Rain must not enter a robot's forearm where its removable cover meets the wrist gear case. The two upright faces stand 0.8 mm apart once the cover is screwed down.

Take the forearm's top face as height 0 and its centre line as the middle. The cover's end reaches 29 mm to each side and up to 27 mm. Its opening is 48 mm wide and goes up to 24.5 mm. The case has a flat face of the same outer outline. A motor passes through the opening on a square flange bolted to the case; the flange spans from 12.5 mm on one side of the middle to 22.5 mm on the other, and up to 21.5 mm. Another gasket, 1 mm thick when free, already lies on the top face, and yours must meet it.

The cover is lowered from above and comes off for service. Its six upright M3 screws pass through 3.4 mm holes. 40 a year.

The joint is open at the bottom, where the other gasket takes over, so this one is an arch. Its feet start at 1 mm height, on top of that gasket, and its outside follows the cover: 58 mm wide and up to 27 mm. The feet only touch that gasket, with no squeeze, which alone would let water in at both corners, so each is set in a dab of sealant when the arch is stuck on.

I use soft closed-cell EPDM foam, 1.5 mm thick, which stands weather well. The 0.8 mm gap squeezes it by 0.7 mm, nearly half. Solid EPDM sheet of 1 mm would be squeezed by a fifth, but that is only 0.2 mm, and the cover's screws have 0.2 mm of play in their holes. Solid rubber pushes back with some 300 N at that squeeze (380 mm² at about 0.8 MPa), so the cover could slide back until nothing is squeezed, and rain gets in. Foam is squeezed by a third even at a gap of 1 mm, and pushes far less.

The legs are 5 mm wide and match the cover's end on both sides. The top band is 4.5 mm, wider than the 2.5 mm of cover above the opening, because a narrower strip would be floppy to handle. It still clears the motor flange by 1 mm. The arch is cut flat from sheet and stuck to the gear case, so the cover cannot drag it along on its way down. The free foam reaches 0.7 mm past the place of the cover's end, so the cover is held 1 mm back as it comes down, and pushed forward before its screws go in.

The part in build123d (millimetres):

```python
"""Collar gasket. Stuck to the wrist case round the motor. Here the forearm's top face lies at z = 43, and the case's flat face at x = 250."""

from types import SimpleNamespace as Sizes
from build123d import *

def both(half, middle=0):
    return middle - half, middle + half


FOREARM_LENGTH = 284
SMALL = Sizes(module=1.5, teeth=20, worm_d=18, centres=24, face=11, wheel_y=5,
              planet_module=0.6, planet_face=7, pin=(6, 12), carrier=(34, 5), washer=0.5, ring_corner=16, quill=(8, 22, 7), quill_bore=5.5, bush=(10, 10),
              half=33, square=23, corner=7, chamber=41.5, cap_screw=18, spigot=3.5, bearing=(12, 24, 6), seal=(15, 21, 3), hexagon=10.5, way=6.5, circlip=(10, 9.6, 1.8, 3.3),
              cheek=6, hub=(29, 3), hub_screws=(3, 11.2), hub_dowel=(3, 8), sensor=(24, 5, 15, 2),
              worm_bearing=(12, 24, 6), shim=17, far=-20, mount=34, thread=11, flange=(17.5, 5, 3.5), flange_screws=(3, 14),
              motor=Sizes(d=32, length=100, gearhead=28, brake=14, pilot=17, screw=3, screw_r=13, shaft=6, key=(2, 4)))
FORE_Z = (2, 43)
FORE_FRONT = FOREARM_LENGTH - SMALL.mount
BOX_HALF = 29
HUMP_TOP = 70
SEAL_T = 1  # the other gasket, on which the feet stand
COLLAR_SEAL_T = 1.5  # soft closed-cell foam, drawn free
MOUTH_HALF = 24


def outline(points):
    """A polygon; a third number rounds that corner."""
    with BuildSketch(mode=Mode.PRIVATE) as sketch:
        flat = [p[:2] for p in points]
        turning = sum(a[0] * b[1] - a[1] * b[0] for a, b in zip(flat, flat[1:] + flat[:1]))
        Polygon(*(flat if turning > 0 else flat[::-1]), align=None)
        for u, v, *radius in points:
            if radius and radius[0]:
                fillet(sketch.vertices().sort_by_distance((u, v, 0))[0], radius[0])
    return sketch.sketch


def rect(u, v, r=0):
    return outline([(u[0], v[0], r), (u[1], v[0], r), (u[1], v[1], r), (u[0], v[1], r)])


def pad(sketch, axis, span, mode=Mode.ADD):
    """Extrudes a sketch, drawn in (y, z), (x, z) or (x, y), over a span of the third axis."""
    low, high = sorted(span)
    plane = {"x": Plane.YZ.offset(low), "y": Plane.XZ.offset(-high), "z": Plane.XY.offset(low)}[axis]
    extrude(plane * sketch, amount=high - low, dir=plane.z_dir, mode=mode)


foot = FORE_Z[1] + SEAL_T
with BuildPart() as gasket:
    pad(rect(both(BOX_HALF), (foot, HUMP_TOP)) - rect(both(MOUTH_HALF), (foot, HUMP_TOP - 4.5)), "x", (FORE_FRONT - COLLAR_SEAL_T, FORE_FRONT))

result = gasket.part
```
